A cable chain follows the carriage of a robot track, and its moving end needs something to stand on. This bracket holds it to an upright steel wall 6 mm thick.

Measure outwards from the wall, and down from the chain end's flat underside. The chain end's screw plate covers 20 to 78 mm from the wall; with its side cheeks the end is 204 mm wide. Its four M6 screws go straight down with lock nuts beneath, at 34 and 66 mm from the wall and 78 mm either side of the middle. A cable frame on the wall begins 2 mm above the underside; below it the wall is free.

The chain's first pin is 110 mm from the wall. Half the weight of a free run of chain and cables hangs there, about 70 N, and the run's own stiffness adds some moment. It starts and stops at 1 m/s² all day. 60 a year.

A shelf on a wall is one bend, so this is an angle of 3 mm DC01, laser-cut, folded and powder coated.

The shelf is 78 mm deep, to the end of the chain's foot, and 220 mm wide, which leaves 32 mm beside the outer screws. Its top lies level with the chain's underside and so stays 2 mm under the cable frame.

The leg on the wall is 70 mm high. Three M6 screws, 50 mm apart, sit 48 mm down, where a key reaches them below the chain's lock nuts.

The load gives 70 x 110 = 7.7 N m. At the screw row 200 mm of sheet is left, with a section modulus of 200 x 3² / 6 = 300 mm³, so the stress is 26 MPa. The margin is there for the moment from the stiff run, which should be tried on the first track.

The part in FreeCAD (millimetres):

```python
"""Tow bracket. x = 0 lies on the riser's wall, z = 0 carries the chain's moving end."""

import math

import FreeCAD as App
import Part
from FreeCAD import Vector


def row(count, pitch, middle=0):
    return [middle + (k - (count - 1) / 2) * pitch for k in range(count)]


def grid(xs, ys):
    return [(x, y) for x in xs for y in ys]


CLEARANCE = {4: 4.5, 5: 5.5, 6: 6.6, 8: 9, 10: 11, 12: 13.5, 16: 17.5, 20: 22}
THICK = 3
TRAVEL = 4500
CARRIAGE_X = TRAVEL / 2
RISER_L = 650
CHAIN_END_HOLES = grid((-76, -44), row(2, 156))
TOW_X = CARRIAGE_X + RISER_L / 2 + 110
TOW_L, TOW_W, TOW_H, TOW_SCREW_YS, TOW_SCREW_DOWN = 78, 220, 70, row(3, 50), 48
TOW_HOLES = [(TOW_X - CARRIAGE_X - RISER_L / 2 + x, y) for x, y in CHAIN_END_HOLES]

XY = App.Placement()
YZ = App.Placement(Vector(0, 0, 0), App.Rotation(Vector(1, 1, 1), 120))


def rounds(d, zs, points=((0, 0),), plane=XY):
    """Cylinders square to a plane, between two heights."""
    return [
        Part.makeCylinder(d / 2, zs[1] - zs[0], Vector(x, y, zs[0])).transformed(plane.toMatrix())
        for x, y in points
    ]


def pierce(shape, d, zs, points=((0, 0),), plane=XY):
    return shape.cut(rounds(d, zs, points, plane))


def bent_angle(legs, t, length):
    """Sheet with one bend: the outer corner on the y axis, the signed legs along x and z."""
    a, b = legs

    def point(x, z):
        return Vector(math.copysign(x, a), -length / 2, math.copysign(z, b))

    outer = 2 * t * (1 - math.sqrt(0.5))
    inner = 2 * t - t * math.sqrt(0.5)
    section = Part.Wire([
        Part.makeLine(point(abs(a), 0), point(2 * t, 0)),
        Part.Arc(point(2 * t, 0), point(outer, outer), point(0, 2 * t)).toShape(),
        Part.makeLine(point(0, 2 * t), point(0, abs(b))),
        Part.makeLine(point(0, abs(b)), point(t, abs(b))),
        Part.makeLine(point(t, abs(b)), point(t, 2 * t)),
        Part.Arc(point(t, 2 * t), point(inner, inner), point(2 * t, t)).toShape(),
        Part.makeLine(point(2 * t, t), point(abs(a), t)),
        Part.makeLine(point(abs(a), t), point(abs(a), 0)),
    ])
    return Part.Face(section).extrude(Vector(0, length, 0))


bracket = bent_angle((TOW_L, -TOW_H), THICK, TOW_W)
bracket = pierce(bracket, CLEARANCE[6], (-THICK, 0), TOW_HOLES)
bracket = pierce(bracket, CLEARANCE[6], (0, THICK), grid(TOW_SCREW_YS, [-TOW_SCREW_DOWN]), YZ)

result = bracket
Part.show(result)
```
